Each plastic propeller blade on this drone swings about an upright steel sleeve. A bearing piece goes between the two.

- The sleeve is fixed and 8.96 mm across. The blade is lowered onto it.
- Shims of 9.1 x 15 mm lie above and below. Between them are 11.2 mm, and a disc spring presses on the stack with 160 N.
- The blade's root surrounds the piece with a boss 20 mm across and 10.8 mm high. The plastic must not be clamped.
- At 4,000 rpm the blade pulls outward with 2.9 kN. It swings by small angles in flight and up to 99° when folded by hand.
- The piece must never slip in the blade, up or down, nor turn in it.
- It runs without oil in mist and dust.
- With eight per aircraft, 2,400 are needed a year.

Small swings under a heavy pull ask for a bearing metal that runs dry on steel. Between the bore's chamfers the pressure is 2,900 / (9 x 10.6) = 30 MPa, which brass stands at this slow motion. C360 turns quickly from bar in one clamping, and needs no finish.

The bore is 9 mm, so there is 0.04 mm of play on the sleeve. The lower end meets the sleeve first, and a 0.3 mm chamfer there helps it on. The upper end has the same one: with a single chamfer, a bush laid upside down in the blade's mould would meet the sleeve with a sharp edge. Now it may go in either way up. Both chamfers are cut before the piece is parted from the bar. The outside is 15 mm, the same as the shims, which leaves a 3 mm brass wall and 2.5 mm of plastic in the boss.

The length is the full 11.2 mm. It stands 0.2 mm out of the blade at each end, so the spring's force runs through metal only and the plastic can't creep under it.

The blade is moulded round the bush. A groove 3 mm wide and 0.5 mm deep keys the plastic against sliding along the pivot.

A straight knurl keys it against turning in the blade, since a smooth bush could slip there. With friction of 0.35 on the dry steel, the sleeve drags at the bore with 2,900 x 0.35 x 4.5 = 4,600 N mm. With 0.2 on the plastic, the pull would hold a smooth outside with only 2,900 x 0.2 x 7.5 = 4,400 N mm, and the grip from the plastic's shrinkage relaxes with time. The knurl has 47 teeth of 1 mm pitch, 0.4 mm deep, and is 3 mm wide on each side of the groove. That leaves 1.1 mm smooth at each end for the mould to close on. Even if only half the teeth carry, they press on the plastic with 4,600 / 7.3 / (23 x 0.4 x 6) = 11 MPa, which it stands easily. Rolling raises the crests, so the knurl's two bands are first turned to 14.7 mm and end at 15 mm. The bore is finished after that.

The part in build123d (millimetres):

```python
"""Blade bush."""

from build123d import *

HUB_BAR = 59.5
PIVOT_D = 9
BLADE_WASHER, DISC_GAP = 0.5, 0.8  # the stack is all metal
BUSH_D = 15
BUSH_BORE = PIVOT_D
BUSH_GROOVE = (14, 3)
BUSH_LEAD_IN = 0.3  # at both ends, so that it goes into the mould either way up
BUSH_KNURL = (47, 0.4, 3)  # teeth, their depth, and the width on each side of the groove; keys the bush against turning in the root
STRAP_Z = 72.5
BUSH_L = STRAP_Z - HUB_BAR - DISC_GAP - 2 * BLADE_WASHER


def outline(points):
    """A polygon that faces up, whichever way its points run."""
    turn = sum(a[0] * b[1] - a[1] * b[0] for a, b in zip(points, [*points[1:], points[0]]))
    return Face(Wire.make_polygon(points if turn > 0 else points[::-1]))


def turned(points):
    """The section (radius, z) of a round piece."""
    return Plane.XZ * outline(points)


def bush_outside():
    """Half the section of a blade's bush, from its lower end up; the groove keys it in the root."""
    r, end, (waist, wide) = BUSH_D / 2, BUSH_L / 2, BUSH_GROOVE
    return [(r, -end), (r, -wide / 2), (waist / 2, -wide / 2), (waist / 2, wide / 2), (r, wide / 2), (r, end)]


bore, end = BUSH_BORE / 2, BUSH_L / 2
with BuildPart() as bush:
    revolve(turned([(bore, BUSH_LEAD_IN - end), (bore + BUSH_LEAD_IN, -end), *bush_outside(), (bore + BUSH_LEAD_IN, end), (bore, end - BUSH_LEAD_IN)]), Axis.Z)
    teeth, deep, wide = BUSH_KNURL
    with BuildSketch():
        with PolarLocations(BUSH_D / 2, teeth):
            RegularPolygon(deep, 4)
    extrude(amount=BUSH_GROOVE[1] / 2 + wide, both=True, mode=Mode.SUBTRACT)

result = bush.part
```
